- Fixed ring round a water outlet, in which a nozzle tube turns by hand and is locked by a knob.
- Datum: outlet axis on the shell's flat face; z outward, y up.
- Held from behind by two 3.5 x 13 screws through the 2.5 mm shell, at x ±35.3.
- The tube is 58.6 across; its flange rests at z 19.1. A lug on it, 10 wide, reaches 31.1 radius between z 14.0 and 16.4. It must retain the tube over a turn of -45° to 80° from straight down, yet let it in at -70°. Once the collar is screwed on, a tooth in the shell stops the tube at -45° and at 80°.
- The knob's M5 stud comes from above at z 10.6; its nut is 8 across flats and 4.7 thick.
- Room below: 41 from the axis.
- Thrust 13 N. Sun, chlorine. Build rate 40,000 a year.

Retaining the tube and letting it in are both done by the collar's front wall. It is 2.4 mm thick, and the lug runs behind it. A gap about 12 mm wide passes the lug at -70°, which lies outside the working turn, so the tube can't come out in use.

The bore is 59.1 mm, which leaves 0.25 mm round the tube. The body is a hollow ASA moulding, 83 mm across and 19 mm high, open at the back. It is cut flat 36 mm below the axis to clear the shell, and flat again under the knob so that the knob's hole starts on a square face.

Two ribs stand about 8.4 mm apart behind that hole. They keep the nut from turning, so the knob needs no spanner. Bosses with 14 mm deep pilots take the screws. The only side action in the mould is one slide for the knob's hole.

The model, in build123d:

```python
"""Outlet collar."""

import math
from functools import cache
from build123d import *

SIGNS = (1, -1)
DRAFT = 0.6
SMALL_PILOT = 2.8
SMALL_BOSS = 7.4
JET_SPIGOT = 58.6
COLLAR_R, COLLAR_H, COLLAR_FLAT, COLLAR_WALL, COLLAR_SCREW_R = 41.5, 19, (36, 37.5), 2.4, 35.3  # flats: below, and under the knob
KNOB_Z = 10.6
JET_LUG, JET_LUG_ENTRY = (10, 2.4, 31.1), -70  # the tube's bayonet lug (width, thickness, radius), and the turn from straight down at which it passes the collar


def sin(angle):
    return math.sin(math.radians(angle))


def cos(angle):
    return math.cos(math.radians(angle))


def tan(angle):
    return math.tan(math.radians(angle))


def level(z, x=0, y=0, down=False):
    """A level plane that looks up, or down."""
    return Plane((x, y, z), (1, 0, 0), (0, 0, -1 if down else 1))


def outline(points, plane=Plane.XZ):
    """A closed outline; a third number rounds that corner."""
    area = sum(a[0] * b[1] - b[0] * a[1] for a, b in zip(points, [*points[1:], points[0]]))
    with BuildSketch(plane) as sketch:
        Polygon(*[p[:2] for p in (points if area > 0 else points[::-1])], align=None)
        for u, v, radius in [p for p in points if len(p) > 2]:
            fillet(sketch.vertices().sort_by_distance((u, v, 0))[0], radius)
    return sketch.sketch


def oblong(length, width, plane, radius=0):
    with BuildSketch(plane) as sketch:
        RectangleRounded(length, width, radius) if radius else Rectangle(length, width)
    return sketch.sketch


def post(plane, diameter, length, draft=DRAFT):
    """A round boss or core pin that stands on the plane and narrows by its draft."""
    if not draft:
        return Solid.make_cylinder(diameter / 2, length, plane)
    return Solid.make_cone(diameter / 2, diameter / 2 - length * tan(draft), length, plane)


@cache
def tapered(length, width, height, draft, radius):
    block = Solid.extrude(oblong(length, width, Plane.XY, radius).face(), (0, 0, height))
    return block.draft(block.faces().sort_by(Axis.Z)[1:-1], Plane.XY, draft) if draft else block


def pad(plane, length, width, height, draft=DRAFT, radius=0):
    """A rib, pad or pocket that stands on the plane and narrows by its draft."""
    return plane.location * tapered(length, width, height, draft, radius)


def sector(radius, low, high, start, end):
    """A slice about z, between two heights and two angles."""
    return Solid.make_cylinder(radius, high - low, Plane((0, 0, low), (cos(start), sin(start), 0), (0, 0, 1)), end - start)


def pilot(plane, diameter, depth):
    """The cored hole for a screw that forms its own thread."""
    return post(plane, diameter + 0.1, depth, 0.5)


def aimed(point, heading, climb):
    """A plane at the point, whose z runs along the heading and climb."""
    return Plane(point, (-sin(heading), cos(heading), 0), (cos(heading) * cos(climb), sin(heading) * cos(climb), sin(climb)))


def collar_body(inset):
    low, high = [[flat - inset - z * tan(DRAFT) for z in (-1, 30)] for flat in COLLAR_FLAT]
    with BuildPart() as body:
        revolve(outline([(0, 0), (COLLAR_R - inset, 0), (COLLAR_R - 2.5 - inset, COLLAR_H - inset, 5 - inset), (0, COLLAR_H - inset)]))
        extrude(outline([(-low[0], -1), (high[0], -1), (high[1], 30), (-low[1], 30)], Plane.YZ), amount=50, both=True, mode=Mode.INTERSECT)
    return body.part


def knob_hole(length=6):
    return post(aimed((0, COLLAR_FLAT[1] - 3, KNOB_Z), 90, 0), 5.4, length, 0)


with BuildPart() as room:
    add(collar_body(COLLAR_WALL))
    add([post(level(0, s * COLLAR_SCREW_R), SMALL_BOSS, COLLAR_H, -0.5) for s in SIGNS], mode=Mode.SUBTRACT)
    add([pad(level(0, s * 5.1, COLLAR_FLAT[1] - 3.8), 1.6, 7, COLLAR_H, -0.5) for s in SIGNS], mode=Mode.SUBTRACT)  # trap the knob's nut
with BuildPart() as collar:
    add(collar_body(0))
    add(room.part, mode=Mode.SUBTRACT)
    add([post(level(-1), JET_SPIGOT + 0.5, COLLAR_H + 2, 0), knob_hole()], mode=Mode.SUBTRACT)
    add(sector(JET_LUG[2] + 0.3, COLLAR_H - COLLAR_WALL - 1, COLLAR_H + 1, JET_LUG_ENTRY - 101, JET_LUG_ENTRY - 79), mode=Mode.SUBTRACT)  # lets the spigot's lug in
    add([pilot(level(0, s * COLLAR_SCREW_R), SMALL_PILOT, 14) for s in SIGNS], mode=Mode.SUBTRACT)

result = collar.part
```
